This is the front half of a vane actuator's pressure housing, by which the machine holds the unit. From the joint plane at its rear it encloses 9 mm of a 29 mm chamber, a 10 × 2.5 mm ball bearing starting at 13.5 mm, and a 1.5 mm O-ring on a 7.8 mm shaft step. The shaft, 6 mm there, goes on through the bearing and out at the front. Seen from the front, two 4.95 mm stopper pins enter the chamber's end at 270 and 45 degrees, radius 10.5 mm. The 42 mm rear half joins it with three M4 bolts (90, 210, 330) and two 3 mm dowels (10, 170) at radius 18 mm. The front face lies at 18.5 mm, with a 14 h9 pilot 1.5 mm high, M4 holes on a 36 mm square (one diagonal threaded), side holes for M4 26 mm apart and 4 mm behind it, and two M5 air fittings on the 270 side. Proof pressure is 1.05 MPa; 20,000 a year.

The outside is square and the inside is round, so I saw slices from extruded 44 mm square in 6061-T6 and turn both ends. Chamber, seal bore and bearing seat step down from the joint, 29, 10.4 and 9.99 mm, so one clamping cuts them all on one axis and the bearing enters from the chamber. The 10.4 mm bore squeezes the O-ring to 1.3 mm.

The rear 1.5 mm is round, to match the other half. The bolt holes are blind, drilled 11 mm deep, so they open no leak path to the front. The side holes pass 1.25 mm beyond the pin pockets. They also cross each other, so only one pair takes bolts at a time.

Each air port ends in a 1 mm hole into the chamber. The pilot is turned to 13.97 mm to leave room for black anodising. A 0.2 mm recess round it takes a label. The bearing seat and dowel holes are cut to their finished press fits, so they must be plugged before anodising: a film 0.01 mm thick would close each by about 0.01 mm, and double the bearing's 0.01 mm press.

The model, in FreeCAD:

```python
"""Front body."""

import math

import FreeCAD as App
import Part
from FreeCAD import Vector

SQUARE, CORNER_CUT, BLOCK_L = 44, 2.5, 17
BODY_D = 42
FRONT_L = 18.5
BOSS_D, BOSS_H, BOSS_UNDER = 14, 1.5, 0.03  # pilot boss, 14 h9 over its anodising, and so turned under size
EDGE = 0.3
MOUNT_PITCH, MOUNT_D = 36, 4.5  # ISO 273 clearance for M4 on one diagonal, M4 on the other
SIDE_PITCH, SIDE_BACK = 26, 4
SINK, SIDE_SINK, BOLT_SINK = 0.3, 0.2, 0.1  # countersinks
M3, M4, M5 = 3, 4, 5
CORE_D = {M3: 2.5, M4: 3.3, M5: 4.2}
DRILL_POINT = 140
LABEL_T = 0.2
LABEL_SEAT_D, LABEL_SEAT_BORE = 36, 14.4
CHAMBER_D, CHAMBER_L, CHAMBER_FILLET = 29, 18, 1.5
SEAL_BORE, SEAT_LEAD = 10.4, 0.4
LEAD, LEAD_L = 0.25, 0.8  # 17 degree lead-in of chamber and seal bore
BEARING_D, BEARING_W, BEARING_Z = 10, 2.5, 13.5  # miniature ball bearing MR106, 6 x 10 x 2.5
BEARING_PRESS = 0.01
RELIEF_D, RELIEF_H, SHAFT_HOLE = 8.4, 0.3, 6.2
POCKET_D, POCKET_H, PIN_CIRCLE_R = 5, 2, 10.5
WIDE_AT, NARROW_AT = 270, 45
PORT_PITCH, PORT_BACK, PORT_THREAD, PORT_DEPTH, ORIFICE_D = 11, 11.5, 5, 6.5, 1  # M5 x 0.8 air ports, underneath
DOWEL_D, DOWEL_L, DOWELS_AT = 3, 10, (10, 170)  # ISO 2338; they centre and clock the rear body, one way only
DOWEL_PRESS = 0.02
DOWEL_DRILL = 2.8
DOWEL_ROOM = 1
BOLT_CIRCLE = 36
BOLTS_AT = (90, 210, 330)
BOLT_TAP = 9.5
BOLT_DRILL = 11
CHAMBER_R, CHAMBER_END = CHAMBER_D / 2, CHAMBER_L / 2
BOLT_R, DOWEL_IN = BOLT_CIRCLE / 2, DOWEL_L / 2
BLOCK_Z = FRONT_L - BLOCK_L
SIDE_Z, PORT_Z = FRONT_L - SIDE_BACK, FRONT_L - PORT_BACK
SEAT_D = BEARING_D - BEARING_PRESS
SEAT_Z = BEARING_Z + BEARING_W


def polar(radius, angle):
    return radius * math.cos(math.radians(angle)), radius * math.sin(math.radians(angle))


HALF, SHORT = SQUARE / 2, SQUARE / 2 - CORNER_CUT
BLOCK_OUTLINE = [(-HALF, SHORT), (-SHORT, HALF), (SHORT, HALF), (HALF, SHORT), (HALF, -SHORT), (SHORT, -HALF), (-SHORT, -HALF), (-HALF, -SHORT)]
PLAIN_CORNERS = [(k * MOUNT_PITCH / 2, k * MOUNT_PITCH / 2) for k in (1, -1)]
TAPPED_CORNERS = [(-x, y) for x, y in PLAIN_CORNERS]
BOLT_SPOTS = [polar(BOLT_R, a) for a in BOLTS_AT]
DOWEL_SPOTS = [polar(BOLT_R, a) for a in DOWELS_AT]
POCKET_SPOTS = [polar(PIN_CIRCLE_R, a) for a in (WIDE_AT, NARROW_AT)]
MOUTH = [(CHAMBER_R + LEAD, 0), (CHAMBER_R, LEAD_L)]
CUP = [
    (CHAMBER_R, CHAMBER_END),
    (SEAL_BORE / 2 + LEAD, CHAMBER_END),
    (SEAL_BORE / 2, CHAMBER_END + LEAD_L),
    (SEAL_BORE / 2, BEARING_Z),
    (SEAT_D / 2, BEARING_Z + SEAT_LEAD),
    (SEAT_D / 2, SEAT_Z),
    (RELIEF_D / 2, SEAT_Z),
]
RELIEF = [(RELIEF_D / 2, SEAT_Z + RELIEF_H), (SHAFT_HOLE / 2, SEAT_Z + RELIEF_H)]
POCKET = [(0, 1), (POCKET_D / 2 + EDGE + 0.1, 1), (POCKET_D / 2 + EDGE + 0.1, 0.1), (POCKET_D / 2, -EDGE), (POCKET_D / 2, -POCKET_H), (0, -POCKET_H)]


def boss(face):
    """The pilot boss on a face at that z, from its top inward."""
    r = (BOSS_D - BOSS_UNDER) / 2
    return [(r - EDGE, face + BOSS_H), (r, face + BOSS_H - EDGE), (r, face)]


def polygon_face(points):
    return Part.Face(Part.makePolygon(points + points[:1]))


def turned(corners):
    """A solid of revolution about Z, from a section through corners (r, z)."""
    section = polygon_face([Vector(r, 0, z) for r, z in corners])
    return section.revolve(Vector(0, 0, 0), Vector(0, 0, 1), 360)


def blind_tap(d, thread, drill, sink=SINK):
    """Section of a countersunk tapped hole from z = 0 down, with the drill's point."""
    r, point = CORE_D[d] / 2, CORE_D[d] / 2 / math.tan(math.radians(DRILL_POINT / 2))
    return [(0, 0), (d / 2 + sink, 0), (d / 2, -sink), (d / 2, -thread), (r, -thread), (r, -drill), (0, -drill - point)]


def dowel_hole(d, depth):
    """Section of a countersunk hole from z = 0 down, reamed to that depth, with the drill's end beyond."""
    r, point = DOWEL_DRILL / 2, DOWEL_DRILL / 2 / math.tan(math.radians(DRILL_POINT / 2))
    return [(0, 0), (d / 2 + SINK, 0), (d / 2, -SINK), (d / 2, -depth), (r, -depth), (r, -depth - DOWEL_ROOM), (0, -depth - DOWEL_ROOM - point)]


def through_hole(d, length, sink=SINK):
    """Section of a through hole from z = 0 down, countersunk at both mouths."""
    return [(0, 0), (d / 2 + sink, 0), (d / 2, -sink), (d / 2, sink - length), (d / 2 + sink, -length), (0, -length)]


def bore(body, corners, at, inward):
    """Cuts a hole of that section into the body."""
    tool = turned(corners)
    tool.Placement = App.Placement(Vector(*at), App.Rotation(Vector(0, 0, -1), Vector(*inward)))
    return body.cut(tool)


def make_front_body():
    block = polygon_face([Vector(x, y, BLOCK_Z) for x, y in BLOCK_OUTLINE]).extrude(Vector(0, 0, BLOCK_L))
    block = block.makeChamfer(EDGE, [e for e in block.Edges if e.CenterOfMass.z > FRONT_L - EDGE])
    collar = Part.makeCylinder(BODY_D / 2, BLOCK_Z)
    pilot = turned([(0, FRONT_L + BOSS_H), *boss(FRONT_L), (0, FRONT_L)])
    body = block.fuse(collar).fuse(pilot).removeSplitter()

    seat_at = Vector(0, 0, FRONT_L - LABEL_T)
    label_seat = Part.makeCylinder(LABEL_SEAT_D / 2, LABEL_T, seat_at)
    label_seat = label_seat.cut(Part.makeCylinder(LABEL_SEAT_BORE / 2, LABEL_T, seat_at))
    body = body.cut(label_seat)

    chamber = turned([(0, 0), *MOUTH, *CUP, *RELIEF, (SHAFT_HOLE / 2, FRONT_L + BOSS_H), (0, FRONT_L + BOSS_H)])
    rim = [
        e for e in chamber.Edges
        if isinstance(e.Curve, Part.Circle)
        and abs(e.Curve.Radius - CHAMBER_R) < 1e-4
        and abs(e.Curve.Center.z - CHAMBER_END) < 1e-4
    ]
    body = body.cut(chamber.makeFillet(CHAMBER_FILLET, rim))

    for x, y in POCKET_SPOTS:
        body = bore(body, POCKET, (x, y, CHAMBER_END), (0, 0, 1))
    for x, y in DOWEL_SPOTS:
        body = bore(body, dowel_hole(DOWEL_D - DOWEL_PRESS, DOWEL_IN), (x, y, 0), (0, 0, 1))
    for x, y in BOLT_SPOTS:
        body = bore(body, blind_tap(M4, BOLT_TAP, BOLT_DRILL, BOLT_SINK), (x, y, 0), (0, 0, 1))
    for d, spots in ((MOUNT_D, PLAIN_CORNERS), (M4, TAPPED_CORNERS)):
        for x, y in spots:
            body = bore(body, through_hole(d, BLOCK_L), (x, y, FRONT_L), (0, 0, -1))
    for side in (1, -1):
        body = bore(body, through_hole(MOUNT_D, SQUARE, SIDE_SINK), (side * SIDE_PITCH / 2, HALF, SIDE_Z), (0, -1, 0))
        body = bore(body, through_hole(MOUNT_D, SQUARE, SIDE_SINK), (HALF, side * SIDE_PITCH / 2, SIDE_Z), (-1, 0, 0))
        port = (side * PORT_PITCH / 2, -HALF, PORT_Z)
        body = bore(body, blind_tap(M5, PORT_THREAD, PORT_DEPTH, BOLT_SINK), port, (0, 1, 0))
        body = body.cut(Part.makeCylinder(ORIFICE_D / 2, HALF / 2, Vector(*port), Vector(0, 1, 0)))
    return body


result = make_front_body()
Part.show(result)
```
